Guests tap a screen and show a code at the glossy black front of a delivery robot's head. Design that front panel. Datum: its joint with the dish behind it, and its centre; mm, "up" along the face.
- Dish: oval rim, 182 to each side, 165 down and 229 up. Above the centre it is half an ellipse, below it a fuller curve: (x/182)^2.7 + (y/165)^2.7 = 1, with x and y taken positive. It has six seats 10 behind the joint, at (±85, −85), (±138, −25) and (±70, 128), for 3.5 screws from behind.
- Touch computer: 196 × 122 × 12, visible area 186 × 112, centred 36 up.
- Code reader: 70 × 54 × 12, visible area 60 × 44, centred 66 down.
- One flat plate behind clamps both units, with 3.5 screws at (±43, −66), (±110, −6) and (±110, 78).
- The glass lies 6.5 ahead of the joint. A thin tape gasket round each window sticks the unit to the face.
- No screws in sight; fingers reach the screen's edges; cleaned daily.
- 1,000 a year.

The face must be glossy and tough, with no fixings in front. I mould it in PC-ABS, which takes knocks better than plain ABS, in a polished cavity, so it needs no paint.

It is a shallow lid 9 mm high with a 2.5 mm wall. The glass 6.5 mm ahead of the joint then rests against the inside of the face, on its gasket, and each unit laps 5 mm behind its window. Both windows are bevelled, opening by about 3 mm overall toward the front, so a finger reaches the edge of the screen and a cloth reaches the corner. The outer edge is rounded 7.5 mm.

All screws come from behind. Six posts run back to the dish's seats, 10 mm behind the joint. Six shorter ones end 12 mm behind the glass, level with the backs of both units before the gasket goes in. The gasket stands those backs slightly proud, so one flat plate clamps them. The posts are 7.5 mm across at the tip and cored for thread-forming screws.

On a plain face, the twelve posts would show as sink marks in the gloss. Their walls are about 2.6 mm thick where they meet the 2.5 mm face, against the 1.5 mm (0.6 of the face) that stays hidden, and the plastic there would be 3.2 mm through. So each post has a groove 0.7 mm deep and 2 mm wide round its root, and its core runs 0.7 mm on into the face. That leaves 1.8 mm of face there, and the thickest spot falls to about 2.75 mm, as behind a 1.5 mm rib.

The model, in build123d:

```python
"""Fascia, lying face up: z = 0 is its joint with the dish (here the bowl), z runs out through the face, and y up along it."""

import math
from build123d import *

THIN_WALL = 2.5
DRAFT = 1.5
TAPPING_PILOT = 2.8
BOSS_D = 7.5
MOAT_D, MOAT_DEEP = 12, 0.7  # a groove round each post's root, with the core as deep, keeps sink marks out of the gloss
HEAD_FULL = 2.7
SEAT_W = -22  # the bowl's floor, below the joint of bowl and fascia
BOWL_ROWS = [(0, 182, 165, 229), (-9, 181, 164, 227), (-12, 178, 158, 220), (SEAT_W, 160, 110, 165)]  # height, half width, reach down the face, reach up it
FASCIA_H, FASCIA_EDGE = 9, 7.5
SCREEN_V, SCREEN_W, SCREEN_H = 36, 186, 112
READER_V, READER_W, READER_H = -66, 60, 44
GLASS_W = FASCIA_H - THIN_WALL
FASCIA_SCREWS = [(s * x, v) for x, v in ((85, -85), (138, -25), (70, 128)) for s in (-1, 1)]
FASCIA_SEAT = -10
MODULE_T = 12  # depth of touch computer and code reader
SCREEN_SCREWS = [(s * x, v) for x, v in ((43, READER_V), (110, SCREEN_V - 42), (110, SCREEN_V + 42)) for s in (-1, 1)]
Z = Vector(0, 0, 1)


def slope(degrees):
    return math.tan(math.radians(degrees))


def peg(at, way, d, length, draft=DRAFT):
    """A drafted round, d across at its tip, that grows along way."""
    return Solid.make_cone(d / 2, d / 2 + length * slope(draft), length, Plane(Vector(at), z_dir=way))


def pilot(at, way, length):
    """A drafted hole for a thread-forming screw, from its mouth."""
    return peg(at, way, TAPPING_PILOT + 0.1, length, -0.55)


def boss(at, way, length=45):
    """A cored screw boss, from its tip toward the wall that carries it."""
    return peg(at, way, BOSS_D, length, 0.7).cut(pilot(at, way, length))


def plan_points(half, front, rear, full=2.0):
    """Half an ellipse up the face (rear), and a fuller curve down it (front)."""
    points = []
    for k in range(32):
        c, s = math.cos(k * math.pi / 16), math.sin(k * math.pi / 16)
        reach, n = (front, full) if s < 0 else (rear, 2)
        points.append(Vector(c, s) * (abs(c / half) ** n + abs(s / reach) ** n) ** (-1 / n))
    return points


def closed(points):
    return Wire([Edge.make_spline(points, periodic=True, parameters=list(range(len(points) + 1)))])


def plan(plane, half, front, rear, full=2.0, inset=0):
    return closed([plane.from_local_coords(p) for p in plan_points(half - inset, front - inset, rear - inset, full)])


def tapered(first, second):
    """A drafted prism between two placed sketches."""
    return Solid.make_loft([first.face().outer_wire(), second.face().outer_wire()], ruled=True)


def rounded(width, height, radius):
    with BuildSketch() as shape:
        RectangleRounded(width, height, radius)
    return shape.sketch


def head_loft(rows, ruled=True):
    return Solid.make_loft([plan(Plane.XY.offset(w), half, front, rear, HEAD_FULL) for w, half, front, rear in rows], ruled=ruled)


def fascia_body(inset):
    with BuildPart() as body:
        add(head_loft([(w, *[size - inset - w * slope(DRAFT) for size in BOWL_ROWS[0][1:]]) for w in (0, FASCIA_H - inset)]))
        fillet(body.faces().sort_by(Axis.Z)[-1].edges(), FASCIA_EDGE - inset)
    return body.part


def fascia_windows():
    """For the screen and the code reader, bevelled toward the glass."""
    top = FASCIA_H + 1
    return [tapered(Plane((0, v, GLASS_W - 0.5)) * rounded(w - 0.6, h - 0.6, 3), Plane((0, v, top)) * rounded(w + 4, h + 4, 5)) for v, w, h in ((SCREEN_V, SCREEN_W, SCREEN_H), (READER_V, READER_W, READER_H))]


with BuildPart() as part:
    add(fascia_body(0))
    add(fascia_body(THIN_WALL), mode=Mode.SUBTRACT)
    add(fascia_windows(), mode=Mode.SUBTRACT)
    add([peg((x, v, GLASS_W + MOAT_DEEP), -Z, MOAT_D, 2 * MOAT_DEEP) for x, v in FASCIA_SCREWS + SCREEN_SCREWS], mode=Mode.SUBTRACT)
    add([boss((x, v, FASCIA_SEAT), Z, GLASS_W + MOAT_DEEP - FASCIA_SEAT) for x, v in FASCIA_SCREWS])
    add([boss((x, v, GLASS_W - MODULE_T), Z, MODULE_T + MOAT_DEEP) for x, v in SCREEN_SCREWS])

result = part.part
```
